- Tells a toy's controller, once a turn, that its crankshaft stands in the parked position. It also spaces the crank arm from the gearbox.
- Datum: shaft axis, and the end of the gearbox's hub (z = 0).
- Shaft: 4 mm square, corners 0.3.
- Crank arm: its hub ends at z = 8.9 and carries a dog 2 wide and 1.2 high, 3 to 4.2 from the axis, in line with a flat of the square.
- The mark must come 135° from the dog, counted clockwise when seen from the arm.
- Switch roller: 4.8 across, from z = 0.5 to 3.5. Its near side rests 7.6 from the axis, trips at 9.6 and reaches its stop at 10.4. The lever pushes back with 0.8 N.
- That push moves the shaft aside by about 0.25 within its play.
- 30 turns a minute, dry, 100,000 a year.

The lobe's reach is the only tight choice. The roller trips at 9.6 mm and stops at 10.4 mm, and the shaft gives way by 0.25 mm. A reach of 10.2 mm still arrives at 9.95 mm, 0.35 mm past the trip point, and stays 0.2 mm short of the stop if the shaft does not give way at all.

Opposite the lobe the cam is round, with a radius of 5.5 mm, and stays 2.1 mm clear of the resting roller. It is 2.5 mm thick and meets the roller over 2 mm of width.

Acetal slides well under the roller, and injection moulding makes cam and spacer in one piece. The 8.4 mm sleeve brings the length to 8.9 mm.

A square bore alone would fit in four positions. The sleeve's end therefore has a notch 2.4 mm wide and 1.4 mm deep, placed 135° from the lobe, and the arm's dog enters only there. The bore is parallel for 2.5 mm and drafted towards both ends.

CAD program (build123d, mm):

```python
"""Home cam. One lobe, which marks the parked position."""

from math import radians, tan
from build123d import *

DRAFT = 0.5
GAP = 0.1
HOLE_UP = 29.5
LINK_T = 2.5
END_PLAY = 0.3
ARM_HUB = 9
AXLE_R = 0.3
AXLE_SLIP = 4.1
CAM_L, CAM_W, CAM_T, SLEEVE_D = 20.4, 11, 2.5, 8.4
CAM_TURNS = (45, 135)  # from the lobe to the sleeve's notch; this cam uses the second angle
DOG_W, DOG_H = 2, 1.2  # on the arm's hub; it fits the notch only when the cam is in phase
ARM_TOP = HOLE_UP - LINK_T / 2 - END_PLAY / 2
JOURNAL_END = 10.2
ADD, CUT = Mode.ADD, Mode.SUBTRACT
LOW = (Align.CENTER, Align.CENTER, Align.MIN)


def lean(height):
    """What the draft takes from a side over that height."""
    return abs(height) * tan(radians(DRAFT))


def up(z):
    return Plane.XY.offset(z)


def rod(d, z0, z1, mode=ADD):
    with Locations((0, 0, (z0 + z1) / 2)):
        Cylinder(d / 2, abs(z1 - z0), mode=mode)


def peg(d, root, tip, mode=ADD):
    """A drafted boss or core pin, d across at its tip."""
    radii = (d / 2 + lean(tip - root), d / 2)
    with Locations((0, 0, (root + tip) / 2)):
        Cone(*(radii if tip > root else radii[::-1]), abs(tip - root), mode=mode)


def square_bore(land, ends, turn=0):
    """A slip fit on the axle, with round corners: parallel over the land (from, to), drafted from there to each of the ends."""
    def ring(z, grow):
        with BuildSketch(up(z), mode=Mode.PRIVATE) as square:
            RectangleRounded(AXLE_SLIP + 2 * grow, AXLE_SLIP + 2 * grow, AXLE_R + GAP + grow)
        return square.sketch

    rows = [(z, 0) for z in land]
    for end in ends:
        start, way = (land[1], 1) if end > land[1] else (land[0], -1)
        rows += [(end - 0.3 * way, lean(end - start)), (end, lean(end - start) + 0.3)]
    with BuildPart() as bore:
        loft([ring(*row) for row in sorted(rows)], ruled=True)
    return Rot(0, 0, turn) * bore.part


lobes = 1
turn = CAM_TURNS[1]

length, reach = ARM_TOP - ARM_HUB - JOURNAL_END, (CAM_L - CAM_W) / 2
with BuildPart() as part:
    with BuildSketch():
        with Locations((reach - lobes * reach / 2, 0)):
            SlotCenterToCenter(lobes * reach, CAM_W)
    extrude(amount=CAM_T)
    peg(SLEEVE_D, CAM_T, length)
    rod(SLEEVE_D + 1, CAM_T, CAM_T + 1.5)
    add(square_bore((1, CAM_T + 1), [0, length], turn), mode=CUT)
    with Locations(Rot(0, 0, turn) * Pos(SLEEVE_D / 2, 0, length - DOG_H - 2 * GAP)):
        Box(SLEEVE_D, DOG_W + 4 * GAP, 2 * DOG_H, align=LOW, mode=CUT)

result = part.part
```
